Trimming foam and a test valve lie under an opening of 152 × 396 mm in an underwater vehicle's HDPE deck, and a crew member has to reach them with a hand tool. The lid lies in a recess of 221 × 461 mm, 4 mm deep, with M5 threads on a rectangle of 182 × 394 mm about the same centre. Before it is pared, the foam fills the opening to 0.2 mm below the recess's floor; it stands on the frame and on more foam, 11 to 12 mm below that floor. The hull floods, so no pressure acts on it, only about 5 N of lift from the foam, besides ropes and boots on deck; 12 are needed a year, for sea water and sun.

With no pressure to hold, a flat lid will do. It is routed from 5 mm HDPE sheet, the deck's own material, so both grow alike and the four screws stay in line with their threads.

At 216 × 456 mm it has 2.5 mm of gap all round, enough to get it out with sand in the joint. It overlaps the opening by 32 mm at the sides and 30 mm at the ends, and so rests on the recess's floor when someone steps on its edge. A boot in the middle bends it onto the foam, 0.2 mm below, which bears the load: alone, 5 mm of HDPE across 152 mm would sag by a centimetre or more under 800 N. Where the foam has been pared the lid gives underfoot, but by 12 mm at most. That strains it by about 2% (6 × 5 × 12 / 152² = 1.6% for a plain strip), and HDPE yields at about 9%.

It stands 1 mm proud of the deck, with a 1.5 mm bevel along its upper edge so that ropes slide over. The screw heads lie in counterbores 11 mm wide and 3 mm deep, just below the surface, with 2 mm of plastic under them. That is plenty for 5 N shared by four screws.

The model, in CadQuery:

```python
"""Hatch."""

import cadquery as cq

PANEL = 5
PANEL_BEVEL = 1.5
PANEL_HEAD = (11, 3)
HATCH = (216, 456, 28)
HATCH_SCREWS = (182, 394)
CLEARANCE = {3: 3.4, 4: 4.5, 5: 5.5, 6: 6.6, 8: 9}

length, width, corner = HATCH

panel = (
    cq.Workplane("XY")
    .box(length, width, PANEL, centered=(True, True, False))
    .edges("|Z")
    .fillet(corner)
    .faces(">Z")
    .edges()
    .chamfer(PANEL_BEVEL)
)

# fixing screws
panel = (
    panel.faces(">Z")
    .workplane(origin=(0, 0, PANEL))
    .rarray(*HATCH_SCREWS, 2, 2)
    .cboreHole(CLEARANCE[5], *PANEL_HEAD)
)

result = panel
```
